On the left side of a toy robot, a curved panel stands 16 mm off the chest box. This piece joins them.

Take the box's side as z=0, outward positive, and u upward from the panel's pin. The box offers two pins, 4.8 mm across with split, lipped ends 8 mm long, at u=-8 and u=24. The panel's pin comes in from z=16, at u=0, also 8 mm long. All three lie in one vertical line and parallel to z. Each has a collar 6.2 mm wide that reaches 0.75 mm toward the piece from z=0 or z=16.

It belongs to a building kit with 8 mm hole pitch and pieces 7.8 mm thick. Children should find a few spare holes on it, some of them toward the robot's back.

The robot may be lifted by this panel, which brings 8.5 N. Indoor use. Yearly need: 50,000.

Sixteen millimetres is two kit layers. The first is a beam with five holes, flat on the box, which takes the pins at u=-8 and 24. The second is a stub with three holes, laid across it and pointing backward. The panel's pin goes in where they cross, and the other holes stay free.

At the crossing the pin's lip ends deep inside, where the two layers are solid. So the hole is 4.9 mm only for the outer part, then steps out to 5.67 and widens with the draft to 5.85 at the box's side. The lip springs out behind that step, and one straight core pin forms the relief.

When the robot hangs by the panel, 8.5 N at 16 mm is 136 N mm. The two box pins stand 32 mm apart, so each takes about 4 N along its axis, and as much across it.

It is injection moulded in ABS and parted between beam and stub. All holes run along the draw, so there are no slides.

CAD program (CadQuery, mm):

```python
"""T connector mirrored, for the robot's left side.
Here z = 0 is where beam and stub meet, 8 mm off the box's side; x is the brief's u, and the finished stub points backward along -y."""

from math import radians, tan
import cadquery as cq

PITCH = 8
HALF = PITCH / 2
SHY = 0.1  # outer faces stand this far back from their grid planes; the two at the parting lie on theirs
BEAM = PITCH - 2 * SHY
BORE, COUNTERBORE, SEAT = 4.9, 6.5, 0.8  # pin hole; SEAT is the counterbore's depth
PIN_LIP = 5.6
DRAFT = 0.6
SLOPE = tan(radians(DRAFT))


def turned(profile):
    """A body of revolution about z, from (radius, z) corners."""
    return cq.Workplane("XZ").polyline(profile).close().revolve(360, (0, 0, 0), (0, 1, 0))


def pin_hole(bore=BORE):
    """A through hole about the origin, counterbored at both ends and narrowest where the core pins meet."""
    r, floor = COUNTERBORE / 2, HALF - SEAT
    upper = [(bore / 2 + SLOPE * floor, floor), (r - 0.03, floor), (r, HALF + 0.05), (0, HALF + 0.05)]
    return turned([*[(x, -z) for x, z in upper[::-1]], (bore / 2, 0), *upper])


def socket_hole(depth, bore=BORE):
    """A pin hole that goes down from z = 0, counterbored at its mouth only."""
    r = COUNTERBORE / 2
    return turned([(0, 0.3), (r, 0.3), (r - 0.04, -SEAT), (bore / 2 + SLOPE * depth, -SEAT), (bore / 2, -depth), (0, -depth)])


def make_t_connector():
    """A five-hole beam under z = 0 and a three-hole stub across it above."""
    beam = cq.Workplane("XY").center(PITCH, 0).slot2D(4 * PITCH + BEAM, BEAM).extrude(-(PITCH - SHY), taper=DRAFT)
    stub = cq.Workplane("XY").center(0, -PITCH).slot2D(2 * PITCH + BEAM, BEAM, 90).extrude(PITCH - SHY, taper=DRAFT)
    lip = cq.Workplane("XY").workplane(offset=-PITCH).circle((PIN_LIP + 0.25) / 2).extrude(PITCH + SEAT, taper=DRAFT)

    connector = beam.union(stub).cut(lip)
    connector = connector.cut(socket_hole(PITCH - SEAT).translate((0, 0, PITCH)))
    hole = pin_hole()
    for place in [*[(k * PITCH, 0, -HALF) for k in (-1, 1, 2, 3)], *[(0, -k * PITCH, HALF) for k in (1, 2)]]:
        connector = connector.cut(hole.translate(place))
    return connector


result = make_t_connector()
```
